The gripper of a packing robot bolts to this piece, which sits on the end of a gearbox shaft that points down.

- Shaft: 14 mm, standing 17 mm out of a fixed gearbox nose 44 mm across. It has a 5 x 5 mm key, 13 mm long from 1 mm short of the shaft's end, that rises 2 mm above the shaft, and an M5 thread 12.5 mm deep in its end.
- Gripper side, to ISO 9409-1-31.5-4-M5: 40 mm across, a 20 H7 pilot, four M5 threads and a 5 H7 dowel hole on 31.5 mm. Grippers may use the pilot to 5 mm depth.
- Torque is 9 N m at its peak and reverses in every cycle, so no play may show.
- Loads are 250 N down and 200 N sideways.
- It rides on a fast platform: keep it light.
- 300 a year, for dusty, splashed surroundings.

The pilot and the shaft's bore must share one axis, so this is a turned part. 6061-T6 keeps it light, and black anodising protects it.

It is 40 mm across and 25 mm long. The shaft's seat is 15 mm deep, which leaves 2 mm between the flange and the fixed nose. A countersunk M5 screw draws the shaft's end against the seat's floor. Its head sinks below the pilot's floor, so grippers keep the full 5 mm.

The key takes 9 N m / 7 mm = 1,290 N on about 2 x 13 mm of its side, or 50 MPa, well within this alloy. Because the torque reverses, an M5 set screw from the side presses on the key and takes out its play.

The four gripper threads are 9 mm deep and stand at 45 degrees. The dowel hole lies opposite the keyway.

The model, in build123d:

```python
"""Tool flange. Its face for the gripper is z = 0."""

import math
from build123d import *

PLATFORM_Z = 61  # TOOL_TOP and TOOL_LOW are heights from a plane so far over the gripper's face
SHAFT_D = 14
TOOL_D, TOOL_TOP, TOOL_LOW, TOOL_PILOT, TOOL_PILOT_DEEP, TOOL_SCREW_R, TOOL_SEAT = 40, -36, -PLATFORM_Z, 20, 5, 15.75, 15
SINK_D = 11.6
PITCH = {3: 0.5, 4: 0.7, 5: 0.8, 6: 1, 8: 1.25}
CLEAR = {3: 3.4, 4: 4.5, 5: 5.5, 6: 6.6, 8: 9}
TAP_DRILL = {3: 2.5, 4: 3.3, 5: 4.2, 6: 5, 8: 6.8}
POINT = math.tan(math.radians(31))  # a drill's point, per unit of radius
ON_FLOOR = (Align.CENTER, Align.CENTER, Align.MIN)


def polar(r, degrees):
    return r * math.cos(math.radians(degrees)), r * math.sin(math.radians(degrees))


def circle_of(r, count, first=0):
    return [polar(r, first + k * 360 / count) for k in range(count)]


def turned(outline):
    """The solid of revolution about z with this outline of (radius, z)."""
    with BuildPart() as part:
        with BuildSketch(Plane.XZ):
            Polygon(*outline, align=None)
        revolve(axis=Axis.Z)
    return part.part


def drilled(d, depth):
    """A blind hole that runs down from z = 0 and ends in the drill's point."""
    return turned([(0, 0), (d / 2, 0), (d / 2, -depth), (0, -depth - d / 2 * POINT)])


def tap_drill_depth(d, depth):
    return depth + math.ceil(2 * PITCH[d])


def tapped(d, depth):
    """A blind metric thread that runs down from z = 0, with the tap drill's hole beyond it."""
    core, low = TAP_DRILL[d] / 2, -tap_drill_depth(d, depth)
    return turned([(0, 0), (d / 2, 0), (d / 2, -depth), (core, -depth), (core, low), (0, low - core * POINT)])


TOOL_SCREWS = circle_of(TOOL_SCREW_R, 4, 45)
TOOL_KEY, TOOL_KEY_OUT = 5, SHAFT_D / 2 + 2  # parallel key DIN 6885, 5 x 5
KEY_SCREW = Pos(0, 0, TOOL_TOP - TOOL_LOW - TOOL_SEAT / 2) * Rot(0, 90, 0)  # a set screw on the key takes out its play


def tool_flange_outline():
    """(radius, z) up the outside, then down through the shaft's seat, the screw's hole, its countersink and the pilot."""
    high, r, pilot, seat = TOOL_TOP - TOOL_LOW, TOOL_D / 2, TOOL_PILOT / 2, SHAFT_D / 2
    return [(r - 0.5, 0), (r, 0.5), (r, high - 0.5), (r - 0.5, high), (seat + 0.5, high), (seat, high - 0.5), (seat, high - TOOL_SEAT),
            (CLEAR[5] / 2, high - TOOL_SEAT), (CLEAR[5] / 2, TOOL_PILOT_DEEP + (SINK_D - CLEAR[5]) / 2), (SINK_D / 2, TOOL_PILOT_DEEP), (pilot, TOOL_PILOT_DEEP), (pilot, 0.5), (pilot + 0.5, 0)]


high = TOOL_TOP - TOOL_LOW
with BuildPart() as part:
    with BuildSketch(Plane.XZ):
        Polygon(*tool_flange_outline(), align=None)
    revolve(axis=Axis.Z)
    with BuildSketch(Plane.XY.offset(high)), Locations((TOOL_KEY_OUT / 2, 0)):
        SlotCenterToCenter(TOOL_KEY_OUT, TOOL_KEY)
    extrude(amount=-TOOL_SEAT, mode=Mode.SUBTRACT)
    with Locations(KEY_SCREW):
        Cylinder(2.5, TOOL_D, align=ON_FLOOR, mode=Mode.SUBTRACT)
    with Locations(Rot(180, 0, 0)):
        with Locations(*TOOL_SCREWS):
            add(tapped(5, 9), mode=Mode.SUBTRACT)
        with Locations((-TOOL_SCREW_R, 0)):
            add(drilled(5, 8), mode=Mode.SUBTRACT)

result = part.part
```
